A driver figure for a toy tricycle's cockpit. The child plugs him in, takes him out, and gives him a separate helmet.

Measure from the deck, on the axis of his seat hole, in mm:
- Seat hole: 4.8 across, 5 deep.
- Helmet: hollow of radius 6.35, centred 22.6 up. In its middle a 3.0 socket opens downward at 26.4 and ends at 29.3; the boss round it is 5.4 wide. In front it is open for the face, and his brows stand out into this opening: about 10.4 wide, from the helmet's lower edge up to 26.1, with upper corners of radius 3.4.
- Control console ahead: it starts 5.2 forward and rises to 7.4 high at 11.1 forward, 18 wide.
- Two control sticks, 3 across and 11.2 tall, stand 8.1 forward and 4.4 to each side. His hands should seem to hold them.

A child may push his head forward with 10 N. Losing his seat is acceptable; breaking is not. We need 60,000 a year, and this piece must stay cheap.

To stay cheap the figure is one ABS moulding from a plain two-part tool. That decides his pose: the forearms point straight forward, along the mould's pull, and the parting follows the upper arms. The hands pass just outside the sticks and above the console. Torso and head are hollowed from the back, which saves plastic and avoids sink marks in the face and chest.

His peg is 4.8 mm with crush ribs, for a firm push by hand. A 10 N push at the head makes 10 × 22.6 = 226 N·mm. On the peg's section that is about 22 MPa, roughly half of what ABS takes. The front edge of the seat is 3.9 mm ahead of the peg, so the push also levers the peg upward with up to 58 N. I expect him to pop out first.

The head is a 12.4 mm ball, cut flat at 26.3 mm to clear the helmet's boss. A 3 mm peg on the flat holds the helmet.

The model, in build123d:

```python
"""Pilot."""

import math
from build123d import *

WALL = 1.5
DRAFT = 1.0
FINE_DRAFT = 0.6
LEAD = 0.3
GRIP, GRIP_L, EASE = 0.02, 1.2, 0.06
CRUSH, CRUSH_R, CRUSH_L = 0.2, 0.3, 1.7  # interference over the ribs; a rib's radius and length
SMALL_PEG = 3.0
PILOT_PEG = 4.8
SEAT, TORSO, COLLAR = (5.7, 3.9, 6.5, 4.5), (4.6, 4.6, 6.0, 15.9), (3.4, 3.4, 4.4, 16.9)  # back, front, half width, top
HEAD_Z, HEAD_R, CROWN = 22.6, 6.2, 3.7
SHOULDER, ELBOW, CUFF_X, HAND_X, LIMB_R = (-1.2, 6.0, 13.0), (1.0, 8.0, 9.8), 3.6, 8.9, 2.1
BUCKLE_Z, BUCKLE_R = 7.8, 2.8


def lean(height, degrees=DRAFT):
    return abs(height) * math.tan(math.radians(degrees))


def polar(radius, degrees):
    return radius * math.cos(math.radians(degrees)), radius * math.sin(math.radians(degrees))


def outline(*corners):
    """A face through (x, y) corners; a third number rounds that corner."""
    face = Face(Wire.make_polygon([c[:2] for c in corners]))
    for x, y, radius in (c for c in corners if len(c) > 2):
        face = face.fillet_2d(radius, [face.vertices().sort_by_distance((x, y, 0))[0]])
    return face if face.normal_at().Z > 0 else -face


def oblong(x0, x1, y0, y1, radius=0):
    return outline(*[(x, y, radius) if radius else (x, y) for x, y in ((x0, y0), (x1, y0), (x1, y1), (x0, y1))])


def prism(face, z0, z1, draft=DRAFT):
    """The face at level z0, drawn to level z1 and narrowing on its way."""
    reach = (0, 0, abs(z1 - z0))
    solid = Solid.extrude_taper(face, reach, draft) if draft else Solid.extrude(face, reach)
    return Pos(0, 0, z0) * (solid if z1 > z0 else solid.mirror(Plane.XY))


def drawn(face, z0, z1, draft=DRAFT, on=Plane.XY, mode=Mode.ADD):
    add(on * prism(face, z0, z1, draft), mode=mode)


def turned(*profile, at=(0, 0), on=Plane.XY, start=0, arc=360, mode=Mode.ADD):
    """Revolves a closed profile of (radius, level) corners."""
    add(on * Pos(*at) * Rot(0, 0, start) * Solid.revolve(Plane.XZ * outline(*profile), arc, Axis.Z), mode=mode)


def boss(d, z0, z1, draft=DRAFT, **where):
    turned((0, z0), (d / 2, z0), (d / 2 - lean(z1 - z0, draft), z1), (0, z1), **where)


def pocket(d, z0, z1, draft=DRAFT, **where):
    boss(d, z0, z1, draft, mode=Mode.SUBTRACT, **where)


def shank(d, z0, z1, land):
    """Corners from z0 on: straight for the length of its land, then with draft. Without a land, as on both pegs here, it is straight throughout."""
    if land is None:
        return [(d / 2, z1)]
    straight = z0 + math.copysign(land, z1 - z0)
    return [(d / 2, straight)] * bool(land) + [(d / 2 - lean(z1 - straight, FINE_DRAFT), z1)]


def peg(d, z0, z1, land=None, **where):
    """A pin with a lead-in at its tip z1."""
    side = shank(d, z0, z1 - math.copysign(LEAD, z1 - z0), land)
    turned((0, z0), (d / 2, z0), *side, (side[-1][0] - LEAD, z1), (0, z1), **where)


def crush_ribs(d, z0, z1, angles=(0, 90, 180, 270), on=Plane.XY):
    """Ribs from z0 toward z1, which a hole of d flattens."""
    way = math.copysign(1, z1 - z0)
    end = z0 + way * min(CRUSH_L, abs(z1 - z0) - LEAD - 0.1)
    for angle in angles:
        turned((0, z0), (CRUSH_R, z0), (CRUSH_R - lean(end - z0, FINE_DRAFT), end - way * 0.6), (0.15, end), (0, end), at=polar((d + CRUSH) / 2 - CRUSH_R, angle), on=on)


def tight_peg(d, z0, z1, land=None, on=Plane.XY, ribs=(0, 90, 180, 270), grip=GRIP_L):
    """A peg that is pushed into a hole of d."""
    way = math.copysign(1, z1 - z0)
    peg(d - EASE, z0, z1, land, on=on)
    turned((0, z0), ((d + GRIP) / 2, z0), ((d + GRIP) / 2, z0 + way * grip), (d / 2 - EASE, z0 + way * (grip + 0.15)), (0, z0 + way * grip), on=on)
    crush_ribs(d, z0, z1, ribs, on)


def limb(start, end, radius):
    """A round bar with a ball at each end."""
    start, end = Vector(start), Vector(end)
    length = (end - start).length
    with BuildSketch(Plane.XZ) as half:
        with BuildLine():
            CenterArc((0, 0), radius, -90, 90)
            Line((radius, 0), (radius, length))
            CenterArc((0, length), radius, 0, 90)
            Line((0, length + radius), (0, -radius))
        make_face()
    inward = Vector(0, -start.Y, 0).cross(end - start).cross(end - start)
    add(Plane(start, x_dir=-inward, z_dir=end - start) * revolve(half.sketch, Axis.Z, mode=Mode.PRIVATE))


ahead = Plane.YZ
with BuildPart() as head:
    add(Pos(0, 0, HEAD_Z) * Rot(0, 90, 0) * Solid.make_sphere(HEAD_R))
    for end in (HEAD_R + 1, -HEAD_R - 1):  # flat under the helmet
        drawn(oblong(-HEAD_R, HEAD_R, HEAD_Z + CROWN, HEAD_Z + 2 * HEAD_R), 0, end, -DRAFT, ahead, Mode.SUBTRACT)
with BuildPart() as pilot:
    low = 0
    for back, front, half, top in (SEAT, TORSO, COLLAR):
        for end in (front, -back):
            drawn(oblong(-half, half, low, top, 0.5), 0, end, on=ahead)
        low = top - 1.2
    add(head.part)
    drawn(oblong(-2.5, 2.5, COLLAR[3] - 1, COLLAR[3] + 1), -2.5, 2.5, 0, ahead)
    for way in (1, -1):
        shoulder, elbow = (Vector(x, way * y, z) for x, y, z in (SHOULDER, ELBOW))
        limb(shoulder, elbow, LIMB_R + 0.5)
        turned((0, elbow.X), (LIMB_R + 0.1, elbow.X), (LIMB_R - 0.05, HAND_X + LIMB_R, LIMB_R - 0.2), (0, HAND_X + LIMB_R), at=(elbow.Y, elbow.Z), on=ahead)
        boss(2 * LIMB_R + 0.9, elbow.X + 0.2, CUFF_X, at=(elbow.Y, elbow.Z), on=ahead)
        pocket(1.9, HEAD_R, HEAD_R - 1.5, at=(way * 2.9, HEAD_Z - 0.2), on=ahead)
        drawn(outline((way * 1.0, HEAD_Z + 1.0), (way * 3.9, HEAD_Z + 1.7), (way * 3.9, HEAD_Z + 2.5), (way * 1.0, HEAD_Z + 1.8)), 3, HEAD_R - 0.7, 0, ahead)
    drawn(oblong(-1.1, 1.1, TORSO[3] - 3.6, TORSO[3] - 0.6), TORSO[1], TORSO[1] + 0.8, 0, ahead)
    drawn(oblong(-0.5, 0.5, BUCKLE_Z, TORSO[3] - 3), TORSO[1], TORSO[1] + 0.4, 0, ahead)
    boss(2 * BUCKLE_R, TORSO[1], TORSO[1] + 0.7, at=(0, BUCKLE_Z), on=ahead)
    pocket(2 * BUCKLE_R - 1.8, TORSO[1] + 0.7, TORSO[1] + 0.2, at=(0, BUCKLE_Z), on=ahead)
    tight_peg(PILOT_PEG, 0.1, -4.5)
    tight_peg(SMALL_PEG, HEAD_Z + CROWN - 0.05, HEAD_Z + CROWN + 2.7)
    drawn(oblong(WALL - TORSO[2], TORSO[2] - WALL, WALL, TORSO[3] - WALL, 0.6), -SEAT[0], TORSO[1] - WALL, on=ahead, mode=Mode.SUBTRACT)
    drawn(oblong(-4.2, 4.2, HEAD_Z - 3.3, HEAD_Z + CROWN - 1.3, 2), -HEAD_R, 3.2, on=ahead, mode=Mode.SUBTRACT)

result = pilot.part
```
